Three pivots carry the body of a 260 kg indoor robot on its running gear. Each pivot pin is held by two of these supports under a flat steel chassis plate.

1. The pin is 16 mm in diameter and its axis lies 48 mm below the plate's underside.
2. The two supports of a pair stand 36.6 mm apart, inside to inside. A bronze flange of 28 mm diameter turns against each inner face.
3. On one support of each pair a keeper holds the pin by an M6 screw, 26 mm above the pin's axis.
4. At two pivots a wheel turns 14.7 mm outside the outer support's inner face. At the third, an 8 mm plate is welded between the two, flat against the chassis plate.
5. Load on one support: 1,500 N vertically, and at the third pivot 1,500 N along the pin when a castor, 225 mm to one side of the pin, hits a sill.
6. Both holes of a pair must line up well enough for a pin with 0.04 mm of play.
7. 120 are needed a year.

The blow along the pin decides the thickness. It bends the lug just below the welded plate: 1,500 N x 40 mm = 60 N m. At 40 mm wide and 8 mm thick the section modulus is 427 mm³, so the stress is 141 MPa. The castor stands 225 mm to one side, so the blow also twists the pair: 1,500 N x 225 mm = 338 N m. Over the 44.6 mm between the lugs' middles that is 7,570 N on each, across the pin. It bends the lug edgewise with 303 N m, and at a section modulus of 2,133 mm³ this adds 142 MPa. One corner thus sees 283 MPa, 20% over the 235 MPa yield of S235. So the lug is of S355, which yields at 355 MPa; the stress stays 20% below that. At 8 mm this steel welds without preheating, as S235 does. At 6 mm even S355 would fail, at 250 + 198 = 448 MPa. The wheel still has 6.7 mm of air.

The 40 mm width also gives the 28 mm flange a full face to run on and leaves 12 mm of steel beside the hole. The vertical load presses on 16 x 8 mm, only 12 MPa; the twist's 7,570 N makes 59 MPa there, still far below yield.

The lug is laser-cut from S355 plate, with a square top for the weld and a rounded foot. The pin's hole is reamed through both lugs after welding, because welding would pull finished holes out of line. Every lug has the keeper's M6 thread, though only one in each pair uses it, so one shape serves all six places.

The part in FreeCAD (millimetres):

```python
"""Pivot lug. The origin lies on the pin's axis, in the middle of the thickness, and y points up to the chassis plate. PLATE_Z (the plate's underside) and PIVOT_Z (the pin's axis) are heights above the floor."""

import FreeCAD as App
import Part
from FreeCAD import Vector

PLATE_Z = 148
WHEEL_D = 200
PIVOT_Z = WHEEL_D / 2
PIN_D = 16
KEEPER_SCREW = 26
LUG_T = 8  # of S355; a castor's blow on a sill would bend S235
LUG_W = 40

r, top = LUG_W / 2, PLATE_Z - PIVOT_Z
lug = Part.makeBox(LUG_W, top + r, LUG_T, Vector(-r, -r, -LUG_T / 2))

# the two lower corners, along the thickness
corners = [
    e for e in lug.Edges
    if abs(e.CenterOfMass.y + r) < 0.01 and abs(e.CenterOfMass.z) < 0.01
]
lug = lug.makeFillet(r - 1, corners)

pin_hole = Part.makeCylinder(PIN_D / 2, LUG_T + 2, Vector(0, 0, -LUG_T / 2 - 1))
screw_hole = Part.makeCylinder(6 / 2, LUG_T + 2, Vector(0, KEEPER_SCREW, -LUG_T / 2 - 1))  # M6
lug = lug.cut(pin_hole).cut(screw_hole)

result = lug
Part.show(result)
```
